- A sprung pin inside the clamp screw of a microscope stage. It carries the soft tip that snaps under the stand's dovetail.
- Measure from the outer end of the screw's hollow stem, which is 38.5 mm long with a 2.5 mm bore.
- Tip, at the inner end: acetal, 4 mm across, with a blind hole 1.55 mm wide and 2.8 mm deep. It must stand 1.5 mm clear of the stem and give way until its back lands there.
- Behind the outer end: a room 4.2 mm across and 2.7 mm deep, then a spring, 2.9 mm outside. The spring's far end sits 6.8 mm from the stem and it should be 5.8 mm long at rest.
- Spring force: 3.3 N at rest, 7.4 N pushed back. Clamping thrust goes from tip to stem, but the slanted dovetail also pushes the tip sideways.
- Ethanol can get in.
- 800 a year.

The pin has to be caught at both ends of a bore, yet go in from one side. So one end has a solid head and the other a peg, onto which the tip is pressed once the pin is through.

It starts as 2.3 mm wire of 304 stainless, which slides in the 2.5 mm bore and does not rust there. The head is upset cold, 3.8 mm across and 1 mm thick. That takes 2.7 mm of wire, or 1.2 diameters, short enough not to buckle. The head catches on the stem, has 0.2 mm all round in its room, and leaves the spring its 5.8 mm.

The shank is 40 mm long, 1.5 mm more than the stem, and this difference is the travel. The peg is turned to 1.6 mm for a press fit in the 1.55 mm hole. It is 2.5 mm long, so the tip seats on the shank's shoulder before the peg reaches the bottom. Whether the peg stands the sideways push at full tightness is to be tested.

The model, in FreeCAD:

```python
"""Plunger."""

import FreeCAD as App
import Part
from FreeCAD import Vector

STEM_L = 38.5
PLUNGER_TRAVEL = 1.5  # then the tip's back lands on the stem
PLUNGER_D, PLUNGER_L, PLUNGER_HEAD_D, PLUNGER_HEAD_H = 2.3, STEM_L + PLUNGER_TRAVEL, 3.8, 1
PEG_D = 1.6
PEG_L = 2.5

plunger = Part.makeCylinder(PLUNGER_D / 2, PLUNGER_L)
peg = Part.makeCylinder(PEG_D / 2, PLUNGER_L + PEG_L)
peg = peg.makeChamfer(0.2, [e for e in peg.Edges if e.CenterOfMass.z > PLUNGER_L])
head = Part.makeCylinder(PLUNGER_HEAD_D / 2, PLUNGER_HEAD_H, Vector(0, 0, -PLUNGER_HEAD_H))

result = plunger.multiFuse([peg, head]).removeSplitter()
Part.show(result)
```
